This shaft carries torque from a worm gearbox to the track sprocket of a mower. All distances run outward from the inner end of the gearbox's hollow hub.

- 0 to 92 mm: hollow hub, bore 25 mm, for an 8 × 7 × 63 mm key centred at 46.
- 150.5 to 162.5: ball bearing 6005, bore 25, inner ring 32 mm across, in a housing with a 40 mm bore.
- 162.5 to 197.5: sprocket hub, bore 25, for an 8 × 7 × 25 mm key centred at 180. The track pulls at 191.5.
- An M10 bolt with a cap on the sprocket hub's outer end must clamp hub and bearing onto the shaft.

Peak torque is 95 N·m and the track's pull 3 kN. The shaft slides in from outside, and the gearbox must not be squeezed. Make 600 a year.

Both bores are 25 mm, so the shaft is 25 mm with a collar between them. The collar is 30 mm in diameter, less than the bearing's inner ring, and gives the M10 bolt something to clamp hub and bearing against. It stops 3 mm short of the gearbox hub, so no end force reaches the gearbox.

Bending is worst at the bearing: 3 kN × 35 mm = 105 N·m, or 68 MPa. The short key is pressed hardest, at about 150 MPa under peak torque. C45 covers both.

The bearing and sprocket end is 0.01 mm larger than the gearbox end: firm where the load turns round the shaft, sliding where it has to be pulled out. The outer end stops 1 mm inside the sprocket hub, so the cap presses on the hub and not on the shaft. The thread is 24 mm deep.

It is turned from both ends, and both keyseats, 4 mm deep, are milled in line.

CAD program (build123d, mm):

```python
"""Drive shaft, along Z from its own inner end, which lies 1 mm outward of the gearbox hub's inner end."""

import math
from functools import cache
from build123d import *

PLATE = 6  # the plate between gearbox and bearing housing
LEAD_IN = 0.5
PITCH = {3: 0.5, 4: 0.7, 5: 0.8, 6: 1, 8: 1.25, 10: 1.5, 12: 1.75}  # ISO coarse threads
SHAFT_BEARING = (25, 47, 12, 32)  # 6005-2RS
RAIL_W = 30
RAIL_X = 273
RAIL_OUT = RAIL_X + RAIL_W / 2
BOX_FACE = 43.5
HUB_HALF = 46
GEARBOX_X = RAIL_OUT - BOX_FACE
SHAFT_D, SHAFT_COLLAR, SHAFT_THREAD = 25, 30, 24
KEY_W = 8
KEY_H = 7
KEY_SEAT = 4
LONG_KEY, SHORT_KEY = 63, 25
HOUSING_X = RAIL_OUT + PLATE
HOUSING_L = 72
HUB_X = HOUSING_X + HOUSING_L - 5
HUB_L = 35
BEARING_X = HUB_X - SHAFT_BEARING[2]
SHAFT_X = GEARBOX_X - HUB_HALF + 1  # slides in the worm wheel's hub; its outer end lies 1 inside the sprocket hub, so that the bolt clamps
SHAFT_L, COLLAR_FROM, COLLAR_TO = HUB_X + HUB_L - 1 - SHAFT_X, GEARBOX_X + HUB_HALF + 3 - SHAFT_X, BEARING_X - SHAFT_X
SHAFT_KEYS = ((GEARBOX_X - SHAFT_X, LONG_KEY), (HUB_X + HUB_L / 2 - SHAFT_X, SHORT_KEY))


def rod(d, start, end, mode=Mode.ADD):
    way = Vector(end) - Vector(start)
    with Locations(Plane(start, z_dir=way)):
        Cylinder(d / 2, way.length, align=(Align.CENTER, Align.CENTER, Align.MIN), mode=mode)


def disc(d, low, high, mode=Mode.ADD):
    rod(d, (0, 0, low), (0, 0, high), mode)


def countersink(d, z, way, size=LEAD_IN):
    """Lead-in at the mouth z of a bore on the axis that runs on toward way (1 or -1)."""
    add(Solid.make_cone(d / 2 + size, d / 2, size, Plane((0, 0, z), z_dir=(0, 0, way))), mode=Mode.SUBTRACT)


def blind_thread(d, depth, z, way):
    """Tapped hole on the axis, with the tap drill three pitches deeper and its point."""
    core, drilled = d - PITCH[d], depth + 3 * PITCH[d]
    rod(d, (0, 0, z), (0, 0, z + way * depth), Mode.SUBTRACT)
    rod(core, (0, 0, z), (0, 0, z + way * drilled), Mode.SUBTRACT)
    add(Solid.make_cone(core / 2, 0, core / 2 / math.tan(math.radians(59)), Plane((0, 0, z + way * drilled), z_dir=(0, 0, way))), mode=Mode.SUBTRACT)
    countersink(d, z, way)


def rims(part, *places):
    """The circular edges about Z with these (diameter, z)."""
    circles = part.edges().filter_by(GeomType.CIRCLE)
    return [e for e in circles for d, z in places if abs(2 * e.radius - d) < 1e-3 and (e.arc_center - Vector(0, 0, z)).length < 1e-3]


@cache
def make_drive_shaft():
    seat = SHAFT_D + 0.01  # k6, for the bearing's turning ring and the hub
    with BuildPart() as shaft:
        disc(SHAFT_D, 0, COLLAR_FROM)
        disc(SHAFT_COLLAR, COLLAR_FROM, COLLAR_TO)
        disc(seat, COLLAR_TO, SHAFT_L)
        chamfer(rims(shaft, (SHAFT_D, 0), (seat, SHAFT_L)), 1)
        blind_thread(10, SHAFT_THREAD, SHAFT_L, -1)
        with BuildSketch(Plane.YZ.offset(SHAFT_D / 2 - KEY_SEAT)):
            for z, length in SHAFT_KEYS:
                with Locations((0, z)):
                    SlotOverall(length, KEY_W, rotation=90)
        extrude(amount=KEY_H, mode=Mode.SUBTRACT)
    return shaft.part


result = make_drive_shaft()
```
